A rotary table's worm is swung out of its wheel by turning the sleeve that carries it. Positions along the sleeve are from the table's axis.

- Body bore: 35 mm, from 24 to 120 mm, 66.0 mm from the table's axis and 47 mm above the back. In mesh the worm's axis is at 65.0 and 49.8 mm.
- A 90° turn must withdraw the worm at least 3.5 mm.
- The 15 mm worm shaft runs through. Thrust bearings, 28 mm across, press on the ends at 39 and 138 mm with 1,067 N.
- At 76 mm, two M6 stop screws come from behind, 12.8 mm to each side of the axis, tips 9.5 mm short of it.
- An M8 lock screw presses from the front at 103 mm.
- Oil drips in from the front at 90 mm, for shaft and worm.
- A plate on the body's end face has a 36 mm bore and a 39.4 mm recess, 3.01 mm deep, to retain the sleeve.
- A hand collar grips the outer end.
- 1,500 a year.

The two axes lie 3 mm apart, and in mesh the throw points 20 degrees toward the wheel. A 90-degree turn then withdraws the worm by 3 × (sin 20° + cos 20°) = 3.85 mm. Starting square to the wheel, it would give only 3.0 mm.

The sleeve is turned from cast iron, which slides well on the iron body and the steel shaft with little oil. The 15 mm bore is cut off centre and leaves 7 mm on the thin side at the full diameter. Two flats, 90 degrees apart and 9.5 mm from the axis, meet the stop screws; the wall is 3.0 mm at the thinner one.

A flange of 39 × 3 mm turns in the plate's recess. Against the body's face it takes the worm's end load at 1,067 / 232 = 4.6 MPa, and against the plate, the other way, at 1,067 / 177 = 6.0 MPa.

From 86 to 108 mm the sleeve is 34 mm across, so a burr from the lock screw cannot jam it in its bore. Oil collects there too. A 3 mm hole leads it to the shaft, and a flat 1 mm deep leads it to the worm's end.

The part in CadQuery (millimetres):

```python
"""Eccentric sleeve, in mesh: z runs along its own axis from the table's axis, x to the front and y to the wheel."""

from math import cos, radians, sin
import cadquery as cq

SLIP = 0.02
EDGE = 0.5
OIL_D = 3
OIL_DEEP = 1
BOSS_END = 120
OILER_X = 90
ECCENTRIC = 3
MESH_ANGLE = 20
SLEEVE_D, SLEEVE_ENDS, SLEEVE_FLANGE_D, SLEEVE_FLANGE_T = 35, (39, 138), 39, 3
WAIST_D, WAIST = 34, (86, 108)  # takes the oil and the lock screw's burr
STOP_X = 76
STOP_W = 8
STOP_FLAT = 9.5
JOURNAL_D = 15
THROW = ECCENTRIC * cos(radians(MESH_ANGLE)), ECCENTRIC * sin(radians(MESH_ANGLE))  # from here the worm swings clear of the wheel's throat


def slab(xs, ys, zs):
    return (
        cq.Workplane("XY")
        .box(xs[1] - xs[0], ys[1] - ys[0], zs[1] - zs[0], centered=False)
        .translate((xs[0], ys[0], zs[0]))
    )


def sleeve_blank():
    d, (inner, outer), flange_top = SLEEVE_D - SLIP, SLEEVE_ENDS, BOSS_END + SLEEVE_FLANGE_T
    corners = [
        (0, inner), (d - 2, inner), (d, inner + 1),
        (d, WAIST[0]), (WAIST_D, WAIST[0]), (WAIST_D, WAIST[1]), (d, WAIST[1]),
        (d, BOSS_END - 3), (WAIST_D, BOSS_END - 3), (WAIST_D, BOSS_END),
        (SLEEVE_FLANGE_D, BOSS_END), (SLEEVE_FLANGE_D, flange_top), (d, flange_top),
        (d, outer - EDGE), (d - 2 * EDGE, outer), (0, outer),
    ]
    return (
        cq.Workplane("XZ")
        .polyline([(diameter / 2, z) for diameter, z in corners])
        .close()
        .revolve(360, (0, 0, 0), (0, 1, 0))
    )


r, notch = SLEEVE_D / 2, (STOP_X - STOP_W / 2, STOP_X + STOP_W / 2)
journal = (
    cq.Workplane("XY", origin=(*THROW, SLEEVE_ENDS[0]))
    .circle(JOURNAL_D / 2)
    .extrude(SLEEVE_ENDS[1] - SLEEVE_ENDS[0])
)
oiler = (
    cq.Workplane("YZ", origin=(ECCENTRIC, 0, OILER_X))
    .circle(OIL_D / 2)
    .extrude(r - ECCENTRIC)
)

sleeve = (
    sleeve_blank()
    .cut(journal)
    .cut(slab((r - OIL_DEEP, r), (-r, r), (SLEEVE_ENDS[0], OILER_X)))  # leads oil on to the worm's end
    .cut(slab((-r, -STOP_FLAT), (-r, r), notch))  # meets the stop screw on the wheel's side, which sets the mesh
    .cut(slab((-r, r), (-r, -STOP_FLAT), notch))  # meets the other one when swung out
    .cut(oiler)
)

result = sleeve
```
